- The outer skin of a housing on a robot's nose. It guards a laser scanner and a loudspeaker against knocks.
- Datum: the nose plate's front face, the centre plane, and the top of the housing's floor.
- A flat floor and roof, 156 mm apart, are welded to the skin. Between them, at the back, a frame 213 mm wide and 5 mm thick bolts to the nose plate.
- Scanner: 80 mm across, centred 90 mm ahead. Its lens starts 22 mm above the floor and needs 40 mm of height, with at least 190° of open view.
- Loudspeaker: on the plate, 108 mm up, 72 mm across, 36 mm deep. It must be heard.
- Room: 180 mm ahead; lamps begin 159 mm to each side.
- Outdoors, with spray; edges are touched.
- 60 a year.

The scanner's view decides the form. The front is a 65 mm radius struck round the scanner's own axis, so the wall stays 23 mm from it all the way round. Straight flanks run back at 24° to a base 222 mm wide, which passes outside the frame. The skin ends 156 mm ahead of the plate.

One strip of 2 mm DC01 is laser-cut, rolled once at the nose and tumbled. It welds readily to floor and roof. Bare, it would rust in the spray, so the housing is painted once it is welded.

The window is 46 mm high, from 18 to 64 mm above the floor. It wraps the nose and ends 70 mm from each flank's rear edge, which opens about 214° to the scanner.

Four slots of 64 × 9 mm in each flank let the sound out. Together they open 4470 mm², slightly more than the speaker's 4070 mm² front. They lie in the flat part of the flanks, so rolling does not distort them. Ten small slots follow below them on each side.

Three notches in the skin's lower edge drain the housing at floor level: one at the nose and one in each rear corner, just ahead of the frame. The lowest slots start 8 mm above the floor, and the gaps beside the frame are only 0.5 mm wide, so without the notches spray that gets in would stand up to 8 mm deep. Each notch is 10 mm wide and 6 mm high, and the floor's weld stops on either side of it to keep it open.

The model, in CadQuery:

```python
"""Nose box, in the robot's coordinates: z is up and the nose points to -y.

The nose plate's front face lies at y = -790, the centre plane at x = 0 and the top of the floor at z = 392.
"""

from math import cos, radians, sin, tan
import cadquery as cq


def polar(r, angle, about=(0, 0)):
    return about[0] + r * cos(radians(angle)), about[1] + r * sin(radians(angle))


def both_sides(points):
    """Closes half an outline by its mirror image in u."""
    return [*points, *[(-p[0], *p[1:]) for p in reversed(points)]]


COVER_T = 2
NOSE_Y = -790
BOX_X, BOX_ZS, BOX_TAPER, BOX_NOSE_R = 111, (392, 548), 24, 65
BOX_LINE = [(-BOX_X, NOSE_Y - 1), (0, NOSE_Y - 1 - BOX_X / tan(radians(BOX_TAPER))), (BOX_X, NOSE_Y - 1)]
BOX_WINDOW = 70
BOX_WINDOW_ZS = (410, 456)
BOX_DRAIN = (12, 10)  # upright slots centred on the lower edge: they leave notches 10 wide and 6 high, kept free of weld


low, high = BOX_ZS
flank = cq.Plane(
    origin=(*BOX_LINE[2], 0),
    xDir=(*polar(1, 90 - BOX_TAPER), 0),
    normal=(*polar(1, -BOX_TAPER), 0),
)
jamb = [flank.toWorldCoords((-BOX_WINDOW, 0, out)) for out in (-6, 4)]

slots = (
    cq.Workplane(flank)
    .pushPoints([(-46, 534 - 20 * k) for k in range(4)])
    .slot2D(64, 9, -9)
    .pushPoints([(u, 403 + 10 * k) for k in range(5) for u in (-22, -42)])
    .slot2D(11, 4, -9)
    .pushPoints([(-12, low)])
    .slot2D(*BOX_DRAIN, 90)
    .extrude(4, both=True)
)
# the drain at the nose
nose_drain = (
    cq.Workplane("XZ", origin=(0, BOX_LINE[1][1], 0))
    .pushPoints([(0, low)])
    .slot2D(*BOX_DRAIN, 90)
    .extrude(-100)
)
window = (
    cq.Workplane("XY", origin=(0, 0, BOX_WINDOW_ZS[0]))
    .polyline(both_sides([*[(p.x, p.y) for p in jamb], (jamb[1].x, BOX_LINE[1][1])]))
    .close()
    .extrude(BOX_WINDOW_ZS[1] - BOX_WINDOW_ZS[0])
)

# bent sheet: both arcs of the nose share one centre
bend = (0, BOX_LINE[1][1] + BOX_NOSE_R / sin(radians(BOX_TAPER)))
inside_r = BOX_NOSE_R - COVER_T
outer = polar(BOX_NOSE_R, -BOX_TAPER, bend)
inner = polar(inside_r, -BOX_TAPER, bend)
end = polar(-COVER_T, -BOX_TAPER, BOX_LINE[2])

box = (
    cq.Workplane("XY", origin=(0, 0, low))
    .moveTo(*BOX_LINE[0])
    .lineTo(-outer[0], outer[1])
    .threePointArc((0, bend[1] - BOX_NOSE_R), outer)
    .lineTo(*BOX_LINE[2])
    .lineTo(*end)
    .lineTo(*inner)
    .threePointArc((0, bend[1] - inside_r), (-inner[0], inner[1]))
    .lineTo(-end[0], end[1])
    .close()
    .extrude(high - low)
    .cut(window)
    .cut(slots)
    .cut(slots.mirror("YZ"))
    .cut(nose_drain)
)

result = box
```
